A strut carries the crushing force from a rock crusher's jaw to its frame, and rocks at both ends. This part is the replaceable bearing face for one end. It works dry, in stone dust.

Datum: the face of the steel casting that holds it, outward positive, in mm.

- Slot in the casting: 100 wide, 50 deep, roots of R5, open at both ends. A 16 mm dowel stands 20 up from the middle of its floor.
- Two bars on the casting's face hold the part in. They leave 79 between them.
- Strut: 464 long, of hardened iron, its end rounded to R30 about a centre at +15. It rocks by 5.5° and must roll, not rub.
- Thrust: 600 kN, 275 times a minute.
- Stop plates on this part's ends must stand 470 apart. Each takes two M12 screws at ±24 from the middle, at −32.
- 120 a year.

The strut touches along a line, so hardness decides the material. With an R30 end in an R50 groove, the pressure is about 0.418 × √(600 000 × 145 000 / (464 × 75)) = 660 MPa. I use wear steel that is sold at 450 HB. It is milled all over with carbide, so no hardening can warp it.

The groove is wider than the strut's end, which lets the end roll as it rocks. It is 15 mm deep and about 71 across, so it stays clear of the two bars. Below it 35 mm of steel is left to spread the thrust, which reaches the slot's floor at 600 000 / (470 × 90) = 14 MPa. Over the dowel hole it is less: 14.5 mm at the hole's rim and 9.5 at the drill's point. The 16.5 mm of strut above it press with 21 kN at most, which shears that roof at 21 000 / (π × 16.5 × 14.5) = 28 MPa, so it holds.

The block is 470 mm long and 99.9 wide. Its back edges are chamfered 5 mm to clear the slot's roots. The dowel, in a 16.5 mm hole, keeps the seat from creeping endwise. Each end has two M12 threads.

The model, in FreeCAD:

```python
"""Toggle seat. The origin is the centre of the toggle's end, which lies in the bottom of the wider groove"""

import FreeCAD as App
import Part
from FreeCAD import Vector

PITCH = {8: 1.25, 12: 1.75, 16: 2, 20: 2.5, 24: 3, 42: 4.5}
TAPPED = {8: 14, 12: 22, 16: 30}  # depth of thread under a screw
KEEPER_SCREW_D = 12
DOWEL_ROOM = 20.5
SLIP = 0.03
SPIGOT_PLAY = 0.1
SEAT_L, SEAT_W, SEAT_T, SEAT_SETBACK, SEAT_CHAMFER, SEAT_DOWEL_HOLE = 470, 100, 50, 15, 5, 16.5
TOGGLE_R, SEAT_R = 30, 50  # the hard ends roll dry in the wider grooves, which asks a friction of 0.12
GROOVE_AT = SEAT_R - TOGGLE_R - SLIP
STOP_SCREW_Y = 24
STOP_SCREW_Z = -47
SIDES = (1, -1)
STOP_SCREWS = [(s * STOP_SCREW_Y, STOP_SCREW_Z) for s in SIDES]
STOP_HOLES = [(Vector(s * SEAT_L / 2, y, z), Vector(-s, 0, 0)) for s in SIDES for y, z in STOP_SCREWS]


def drill(shape, places, d, depth):
    for start, direction in places:
        shape = shape.cut(Part.makeCylinder(d / 2, depth, start, direction))
    return shape


def tap(shape, places, d):
    depth, pitch = TAPPED[d], PITCH[d]
    shape = drill(shape, places, d, depth)
    return drill(shape, places, round(d - pitch, 1), depth + 3 * pitch)


def duct(shape, places, d, depth):
    """A blind hole that ends in the drill's point."""
    shape = drill(shape, places, d, depth)
    for start, direction in places:
        shape = shape.cut(Part.makeCone(d / 2, 0, 0.3 * d, start + direction * depth, direction))
    return shape


x = -SEAT_L / 2
y = (SEAT_W - SPIGOT_PLAY) / 2
top = -SEAT_SETBACK
bottom = top - SEAT_T
profile = Part.makePolygon([
    Vector(x, -y, top),
    Vector(x, -y, bottom + SEAT_CHAMFER),
    Vector(x, -y + SEAT_CHAMFER, bottom),
    Vector(x, y - SEAT_CHAMFER, bottom),
    Vector(x, y, bottom + SEAT_CHAMFER),
    Vector(x, y, top),
    Vector(x, -y, top),
])
part = Part.Face(profile).extrude(Vector(SEAT_L, 0, 0))
part = part.cut(Part.makeCylinder(SEAT_R, SEAT_L, Vector(x, 0, GROOVE_AT), Vector(1, 0, 0)))
part = duct(part, [(Vector(0, 0, bottom), Vector(0, 0, 1))], SEAT_DOWEL_HOLE, DOWEL_ROOM)
part = tap(part, STOP_HOLES, KEEPER_SCREW_D)

result = part.removeSplitter()
Part.show(result)
```
